The camera pod of a racing quadcopter has two upright walls, 2,000 a year in all. From the frame's centre on the ground, as (forward, up) in mm: tapped M3 lugs are at (±24.5, 26.5), on bars whose tops are at height 20. Boards between the lugs rise to 42 and stick out sideways. Spacers 6 mm across, with M3 screws, sit at (-44, 64), (1, 60) and (38.5, 46.5). A 1.5 mm roof with tabs 20 mm long lies level at (-15.5, 57.5). An antenna panel of the same thickness, with 5 mm tabs, rises forward at 47 degrees through (-32.3, 60). The camera, 28 mm square, pivots on M3 screws at (17, 57), with an M2 lock screw 9 mm behind, whose path must span 45 degrees each way. For service, the pod should swing back on its rear lug screws. It must survive tumbles on grass.

Everything meets this wall in one plane, so it is a flat plate, drilled and routed from 2 mm phenolic laminate. With no countersinks or steps, the same piece serves left and right.

Two legs, 6 mm wide, go down to height 21. Their rounded corners reach 5.8 mm from the lug screw and the bar lies 6.5 mm below it, so the pod can swing. The leg holes are 3.5 mm, to allow for the lugs' spacing. An arch up to height 47 clears the boards.

The outline wraps the front and rear spacers at 3.2 mm radius. Slots 1.48 mm wide grip the 1.5 mm tabs, so the panels don't rattle. A 2.2 mm arc of 9 mm radius locks the camera. The arc spans the 45 degrees each way, but on the brief's pivot at (17, 57) the camera can't follow it: to take the lock screw, its body reaches at least 10 mm behind the pivot, so in tilting up it can touch the boards from 6 degrees and meets the middle spacer at 26. The pivot hole and the arc are therefore centred on (21, 60), where a body that reaches up to 11 mm back clears both. This is 5 mm from the brief's pivot, which the lead engineer must confirm. It also costs the lens some cover: the wall's front edge is 16 mm from the pivot, 5 less than from (17, 57). The body loses cover above: one that reaches 11 mm ahead of the pivot rises to height 77.8 in tilting up, just over the wall's top at 77.4, so its upper front edge can strike the ground in a tumble. In tilting down, the boards allow the square body 11 mm ahead of the pivot too, and the front spacer's edge, 19 mm from the pivot, bounds the lens.

A slot of 20 x 1.4 mm near the top edge takes light ties only, as 1 mm of material remains above it. The legs are also thin beside their holes, 1.25 mm each side.

The part in OpenSCAD (millimetres):

```openscad
// Pod side.

$fn = 96;

SIDES = [1, -1];  // front and rear
M3_CLEAR = 3.2;
M3_SET = 3.5;  // in the pod's legs: room for the lugs' spacing
M2_CLEAR = 2.2;
PRESS = 0.02;  // a tab's slot is cut so much narrower than its lot of sheet
INSIDE_R = 1.1;
BAR_IN = 21.5;
LUG_W = 6;
LUG_TOP = 29.5;
SIDE_T = 2;
LEG_Y = BAR_IN + LUG_W / 2;
LEG_Z = LUG_TOP - LUG_W / 2;
LEG_W = LUG_W;
LEG_END = 21;
LEG_R = 1.5;
BAY_TOP = 47;  // its corners are rounded by the cutter
TAIL = [-44, 64];
MIDDLE = [1, 60];
NOSE = [38.5, 46.5];
STANDOFFS = [TAIL, MIDDLE, NOSE];
BOSS_R = 3.2;
// corners of the top edge, from the rear
NAPE = [-8.5, 62];
CROWN = [24.3, 77.8];
BROW = [34.7, 71];
NAPE_R = 10;
CROWN_R = 3;
THROAT = [31.5, BAY_TOP];
CHEST = 39;
RUMP = 50.5;
THROAT_R = 2;
CHEST_R = 10;
RUMP_R = 8;
CAMERA = [21, 60];  // from [17, 57], a camera tilting up would meet the boards and the middle standoff
// the lock slot; a camera whose square body reaches up to 11 behind and ahead of its pivot clears both as far as the slot's ends
TILT_R = 9;
TILT_RANGE = 45;
// for light ties; a strap under load goes round the standoffs
STRAP_SLOT_AT = [1.4, 64.8];
STRAP_SLOT = [20, 1.4];
STRAP_SLOT_ANGLE = 26;
PANEL_T = 1.5;
ROOF_AT = [-15.5, 57.5];
ROOF_TAB = 20;
ANTENNA_AT = [-32.3, 60];
ANTENNA_ANGLE = 47;
ANTENNA_TAB = 5;

function unit(v) = v / norm(v);
function turned(v, a) = [v.x * cos(a) - v.y * sin(a), v.x * sin(a) + v.y * cos(a)];

// The arc that rounds the corner at p, between corners a and b.
function rounded_corner(a, p, b, radius) =
    let (
        way_in = unit(p - a),
        way_out = unit(b - p),
        turn = atan2(cross(way_in, way_out), way_in * way_out),
        spoke = sign(turn) * radius * [way_in.y, -way_in.x],
        centre = p - way_in * radius * tan(abs(turn) / 2) - spoke,
        steps = ceil($fn * abs(turn) / 360)
    )
    [for (i = [0 : steps]) centre + turned(spoke, turn * i / steps)];

// A face from corners [x, y, radius], anticlockwise.
module rounded_polygon(corners) {
    n = len(corners);
    points = [for (c = corners) [c.x, c.y]];
    polygon([for (i = [0 : n - 1])
        each rounded_corner(points[(i + n - 1) % n], points[i], points[(i + 1) % n], corners[i][2])]);
}

// The direction from start that touches a circle on one side.
function tangent(start, centre, radius, side) =
    turned(centre - start, side * asin(radius / norm(centre - start)));

// The corner [x, y, radius] that wraps an outline round a circle between two other corners.
function wrapping_corner(centre, radius, before, after) =
    let (
        u = tangent(before, centre, radius, -1),
        v = tangent(after, centre, radius, 1),
        corner = before + u * cross(after - before, v) / cross(u, v)
    )
    [corner.x, corner.y, radius];

// A slot with round ends, its length taken between their centres.
module slot(length, width) {
    hull()
        for (end = SIDES)
            translate([end * length / 2, 0])
                circle(d = width);
}

module arc_slot(radius, width, from, to) {
    steps = ceil($fn * (to - from) / 360);
    step = (to - from) / steps;
    for (i = [0 : steps - 1])
        hull()
            for (j = [i, i + 1])
                rotate(from + j * step)
                    translate([radius, 0])
                        circle(d = width);
}

inner = LEG_Y - LEG_W / 2;
outer = LEG_Y + LEG_W / 2;

module outline() {
    rounded_polygon([
        [-outer, LEG_END, LEG_R], [-inner, LEG_END, LEG_R], [-inner, BAY_TOP, INSIDE_R],
        [inner, BAY_TOP, INSIDE_R], [inner, LEG_END, LEG_R], [outer, LEG_END, LEG_R],
        [outer, CHEST, CHEST_R], [each THROAT, THROAT_R], wrapping_corner(NOSE, BOSS_R, THROAT, BROW),
        [each BROW, CROWN_R], [each CROWN, CROWN_R], [each NAPE, NAPE_R],
        wrapping_corner(TAIL, BOSS_R, NAPE, [-outer, RUMP]), [-outer, RUMP, RUMP_R]
    ]);
}

linear_extrude(SIDE_T)
    difference() {
        outline();

        // the slots' flanks grip the whole of each tab; their round ends lie beyond it
        translate(ROOF_AT)
            slot(ROOF_TAB, PANEL_T - PRESS);
        translate(ANTENNA_AT)
            rotate(ANTENNA_ANGLE)
                slot(ANTENNA_TAB, PANEL_T - PRESS);
        translate(STRAP_SLOT_AT)
            rotate(STRAP_SLOT_ANGLE)
                slot(STRAP_SLOT.x - STRAP_SLOT.y, STRAP_SLOT.y);

        // the camera pivots in the hole and locks in the arc
        translate(CAMERA)
            arc_slot(TILT_R, M2_CLEAR, 180 - TILT_RANGE, 180 + TILT_RANGE);

        for (at = [each STANDOFFS, CAMERA])
            translate(at)
                circle(d = M3_CLEAR);
        for (end = SIDES)
            translate([end * LEG_Y, LEG_Z])
                circle(d = M3_SET);
    }
```
